When a sideboard's roll-up shutter is pulled down, its slats follow the bottom rail only through a canvas, 560 mm wide and 0.5 thick, and this piece holds that canvas to the rail's rear face against a 25 N pull. From the rail's lower edge the face is flat up to 29 mm, the rail is 13 mm thick there, and two M4 screws for a pull pass through everything 32 mm either side of the middle, 26 up. It is also the shutter's upper stop: at full lift, buffers 8.4 mm across at the tip meet it 31 mm up, ±200 from the middle, centred 6 mm behind the canvas; a shelf stands 26 mm behind the canvas, and the piece must come off for service, at 300 a year.

The canvas has to be gripped over its whole width, or the slats would follow the rail unevenly. A beech strip as long as the canvas is wide, 560 mm, does that. It is sawn and drilled in a jig.

It reaches from 9 to 31 mm above the rail's lower edge, where its top meets the buffers. At 8 mm thick it covers 6.2 of the 8.4 mm of each buffer's tip and stays 18 mm clear of the shelf.

Four countersunk 3 × 16 screws, 140 and 250 mm either side of the middle, enter the rail by 7.5 mm and can be undone for service. The pull's screws pass through 4.5 mm holes and clamp the middle as well, so no other screw is needed there.

The part in OpenSCAD (millimetres):

```openscad
// Clamp bead. The face that clamps lies on y = 0.

$fn = 96;

CLEAR = 3.2;
SINK = 6.2;
CANVAS_W = 560;
// heights are taken from the rail's lower edge
BEAD_Z = 9;
BEAD_H = 22;
BEAD_T = 8;
BEAD_SCREW_X = [-250, -140, 140, 250];
BEAD_SCREW_Z = 18;
PULL_CENTRES = 64;
PULL_Z = 26;
M4_CLEAR = 4.5;
PULL_X = [-PULL_CENTRES / 2, PULL_CENTRES / 2];

eps = 0.01;

// Through hole along z, entering at z = 0
module hole(d) {
    translate([0, 0, -eps])
        cylinder(d = d, h = BEAD_T + 2 * eps);
}

// Through hole with a 90 degree countersink at z = 0
module csk_hole(d, csk_d) {
    hole(d);
    translate([0, 0, -eps])
        cylinder(r1 = csk_d / 2 + eps, r2 = 0, h = csk_d / 2 + eps);
}

module bead() {
    difference() {
        translate([-CANVAS_W / 2, 0, BEAD_Z])
            cube([CANVAS_W, BEAD_T, BEAD_H]);

        for (x = PULL_X)
            translate([x, BEAD_T, PULL_Z])
                rotate([90, 0, 0])
                    hole(M4_CLEAR);

        for (x = BEAD_SCREW_X)
            translate([x, BEAD_T, BEAD_SCREW_Z])
                rotate([90, 0, 0])
                    csk_hole(CLEAR, SINK);
    }
}

bead();
```
